A hollow drone arm of glass-filled nylon is open along its underside, and this part closes it over the motor wires and stiffens it. With the hinge axis and the floor of its pocket as datum (x along the arm, z up, mm), the arm's lower edges lie at z 4 about a centreline at y 4; the arm is 10.2 to 10.5 wide outside and 7.0 to 7.3 inside between x 34 and 105, then flares to meet a motor cup 27 across, centred at (144.8, 4). The hinge root fills the start, up to a slanted face that runs from (12.2, -3) to (17, 11) in x and y. The arm sees 7.4 N of lift and, now and then, a 30 N sideways push at the motor, outdoors; the yearly need is 20,000.

The joint runs the whole length of the arm, so I use the arm's own material, glass-filled nylon, which swells and expands with it. Bonded on, the cover turns an open channel into a closed box, which resists twisting far better.

It is a shallow moulded trough from x 13.6, slanting along the root to 16.8 at the far edge, to the cup, where its end is hollowed to a 27.06 mm circle to fit round the wall. The floor is 1.2 mm thick, and the inside is 5.0 to 5.4 mm wide at the joint up to the flare, which adds room for the wires.

Two lips between x 34 and 96 stand 0.8 mm above the joint. They are 6.84 mm apart over their outer faces, so they enter the arm with 0.05 to 0.2 mm a side and hold the cover in line while the adhesive sets. The outside follows the arm's width and rounds off below.

The slanted end is set back from the root by 0.4 mm. Without that the cover would have only 0.06 mm of end play at the joint, 0.02 at the root and 0.04 at the cup, over some 117 mm; cover and arm can each vary by 0.2 mm in moulding, so many covers would not drop in. With it the play is 0.46 mm, against 0.4 mm at worst. The cover is pushed against the cup, and the adhesive fills the gap left at the root, 0.06 to 0.86 mm.

The hollow follows the flare toward the cup and the slanted end. A hollow of one width that started at x 18 would leave solid lumps about 4 mm thick beside the 1.2 mm floor, which would sink and form voids. The side walls are 2.5 to 2.6 mm thick at the joint, as they carry the lips, and the end wall at the root is 1.2 mm, like the floor; nothing is thicker than about 3 mm.

The model, in CadQuery:

```python
"""Right front cover."""

import math
import cadquery as cq

DRAFT = 0.7
FRONT_HINGE, FRONT_MOTOR = (32, -40.5, 73), (42.5, 104, 84)
BEAM_OFFSET = 4
BEAM_START = [(12.2, -3), (17, 11)]  # slanted face on which the deep part of an arm begins
COVER_WALL = 1.2
COVER_SIDE = 2.5  # side walls, in the flare too
COVER_START = 13.6
COVER_SETBACK = 0.4  # of the slanted end, for what cover and arm vary in moulding
FRONT_BEAM = [(10, 5.3, -1, 22, 4), (60, 5.2, 0.3, 21, 4), (105, 5.1, 1.3, 19.8, 4), (114, 5.3, 1.3, 18.8, 4), (122, 6.2, 0.6, 14, 4), (129, 8, -0.5, 10.9, 4), (138, 11, -1, 10.5, 4)]
CUP_D = 27


def tan(degrees):
    return math.tan(math.radians(degrees))


def section(x, half, z0, z1, n, mid, slope):
    """A full-bodied section across X, below its widest line mid; it leans in by the draft."""
    high = z0 - mid
    lean, turns = min(slope * abs(high), 0.6 * half), [k * math.pi / 400 for k in range(401)]
    rise = [abs(math.sin(t)) ** (2 / n) if 0 < k < 400 else 0 for k, t in enumerate(turns)]
    fine = [cq.Vector(x, (half - lean * r) * math.copysign(abs(math.cos(t)) ** (2 / n), math.cos(t)), mid + high * r) for t, r in zip(turns, rise)]
    run = [0]
    for a, b in zip(fine, fine[1:]):
        run.append(run[-1] + (b - a).Length)
    points, i = [fine[0]], 0
    for k in range(1, 16):
        s = run[-1] * k / 16
        while run[i + 1] <= s:
            i += 1
        points.append(fine[i] + (fine[i + 1] - fine[i]) * ((s - run[i]) / (run[i + 1] - run[i])))
    points.append(fine[-1])
    ways = [cq.Vector(0, -lean, way * high).normalized() * (run[-1] / 16) for way in (1, -1)]
    curve = cq.Edge.makeSpline(points, tangents=ways, parameters=list(range(17)), scale=False)
    return cq.Wire.assembleEdges([curve, cq.Edge.makeLine(fine[-1], fine[0])])


def even(rows, count):
    """Rows at even steps, on curves that pass through the given ones and never overshoot them."""
    steps = [math.hypot(b[0] - a[0], max(abs(v - u) for u, v in zip(a[1:4], b[1:4]))) for a, b in zip(rows, rows[1:])]
    rates = [[(v - u) / h for u, v in zip(a, b)] for a, b, h in zip(rows, rows[1:], steps)]
    slopes = [rates[0], *([2 * p * q / (p + q) if p * q > 0 else 0 for p, q in zip(a, b)] for a, b in zip(rates, rates[1:])), rates[-1]]
    out = []
    for i in range(count):
        s, k = i * sum(steps) / (count - 1), 0
        while k < len(steps) - 1 and s > steps[k]:
            s, k = s - steps[k], k + 1
        t, h = s / steps[k], steps[k]
        out.append([(1 + 2 * t) * (1 - t) ** 2 * a + t * (1 - t) ** 2 * h * p + t * t * (3 - 2 * t) * b + t * t * (t - 1) * h * q for a, b, p, q in zip(rows[k], rows[k + 1], slopes[k], slopes[k + 1])])
    return out


def half_body(rows, count=22, draft=1.5):
    """A smooth solid through rows (x, half width, bottom, top, fullness, widest line), below that line."""
    body = cq.Solid.makeLoft([section(*r, tan(draft)) for r in even(rows, count)])
    return cq.Workplane(obj=body).translate((0, BEAM_OFFSET, 0))


def before_beam(z0, z1, grow):
    """What lies on the hinge's side of the slanted face, between two heights; it leans away from z0."""
    (a0, v0), (a1, v1) = BEAM_START
    stretch = math.dist(*BEAM_START) / (v1 - v0)  # along x, for each mm square to the face
    wires = []
    for z in (z0, z1):
        shift = (grow + abs(z - z0) * tan(DRAFT)) * stretch
        wires.append(cq.Wire.makePolygon([(a0 + shift, v0, z), (a1 + shift, v1, z), (-15, v1, z), (-15, v0, z)], close=True))
    return cq.Workplane(obj=cq.Solid.makeLoft(wires, True))


NECK_END = 34


def arm_cover():
    rows = [(a, half, z0, z1, 3.6, seam) for a, half, z0, z1, seam in FRONT_BEAM]
    seam = rows[0][5]
    room = [(a, half - COVER_SIDE, z0 + COVER_WALL, z1, 4, mid + 2) for a, half, z0, z1, n, mid in rows]

    # lips that locate it in the arm
    lips = cq.Workplane("XY", origin=(NECK_END, BEAM_OFFSET, seam - 1.2)).box(96 - NECK_END, 2 * 3.42, 2, centered=(False, True, False))

    # square end beside the slanted one
    top, bottom = seam + 1, -8
    end = (
        cq.Workplane("XZ")
        .polyline([(0, top), (COVER_START, top), (COVER_START + (top - bottom) * tan(DRAFT), bottom), (0, bottom)])
        .close()
        .extrude(5, both=True)
    )

    # motor cup, wider toward the bottom
    length = math.sqrt(math.dist(FRONT_HINGE[:2], FRONT_MOTOR[:2]) ** 2 - BEAM_OFFSET ** 2)
    cup_z = FRONT_MOTOR[2] - FRONT_HINGE[2]
    cup_r = (CUP_D + 0.06) / 2
    cup = cq.Workplane(obj=cq.Solid.makeCone(cup_r + 9 * tan(0.6), cup_r, 9, cq.Vector(length, BEAM_OFFSET, cup_z - 15)))

    # leaves a thin wall along the slanted end
    hollow = half_body(room).cut(before_beam(seam + 3, -8, COVER_SETBACK + COVER_WALL))

    return (
        half_body(rows)
        .union(lips)
        .cut(before_beam(seam + 1, -8, COVER_SETBACK))
        .cut(end)
        .cut(cup)
        .cut(hollow)
    )


result = arm_cover()
```
